- The running surface of a magnetic fluid seal, carried on a vacuum robot's shaft between two ball bearings.
- Shaft: ground Ø60, with an O-ring 5 mm below the upper bearing. The sleeve is pushed on from below, over an M60 thread.
- Fixed pole rings surround it, bored 0.24 mm larger than its outside. They come on later from below, already wet with fluid, and must pass the thread with 2 mm to spare.
- The magnets' field closes from ring to ring through this part.
- The bearings' outer rings are held 89 mm apart. The right preload, about 300 N, comes when the inner rings are drawn about 0.1 mm closer than that. A nut clamps them against this part with some 3.3 kN.
- High vacuum at the upper end, 80 °C bake.
- 150 needed a year.

Running the fluid straight on the shaft would drag the wet pole rings along the thread. A Ø64 sleeve lifts the sealing surface, so the rings pass the M60 thread with 2.1 mm to spare.

It is turned from 17-4PH, which is magnetic and resists rust, then ground: bore Ø60.01 and outside concentric to 0.01 mm, because any runout comes off a gap of only 0.12 mm.

The length is 88.9 mm, ground for each unit to suit the bearings' play and the measured height of the stack that holds their outer rings apart, and so the sleeve sets the preload. The nut can then be drawn up hard. At the narrower end face, 3.3 kN on about 250 mm² is 13 MPa.

The two ends differ. The upper bore opens by 0.5 mm over 1.5 mm, to slide over the O-ring without cutting it. The lower outside tapers by 0.4 mm, to lead the pole rings on.

CAD program (FreeCAD, mm):

```python
"""Outer sleeve."""

import FreeCAD as App
import Part
from FreeCAD import Vector

PRELOAD = 0.1  # by which the inner rings of each pair of bearings are drawn together, their play included
BEARINGS = {"6812": (60, 78, 10), "6004": (20, 42, 12), "6805": (25, 37, 7), "6803": (17, 26, 5)}
OUTER_D, _, OUTER_B = BEARINGS["6812"]
OUTER_BEARING_Z = (417, 516)
OUTER_SLEEVE_D = 64
SEAL_PLAY = 0.01  # of poles in their bore and sleeves on their shaft; with all fits at their limits the tips are 0.07 off centre


def section(*corners):
    """Half section of a turned piece, from corners (radius, z) or (radius, z, chamfer)."""
    places = [Vector(corner[0], 0, corner[1]) for corner in corners]
    points = []
    for k, corner in enumerate(corners):
        here = places[k]
        beside = [places[(k + step) % len(corners)] for step in (-1, 1)]
        points += [here + (other - here).normalize() * corner[2] for other in beside] if corner[2:] else [here]
    return Part.Face(Part.makePolygon(points + points[:1]))


shaft = OUTER_D
outside = OUTER_SLEEVE_D
bearing_z = OUTER_BEARING_Z
width = OUTER_B

bore, r, length = (shaft + SEAL_PLAY) / 2, outside / 2, bearing_z[1] - bearing_z[0] - width - PRELOAD
profile = section((bore, 0, 0.2), (r - 0.4, 0), (r, 1.5), (r, length, 0.2), (bore + 0.5, length), (bore, length - 1.5))
sleeve = profile.revolve(Vector(0, 0, 0), Vector(0, 0, 1), 360)

result = sleeve
Part.show(result)
```
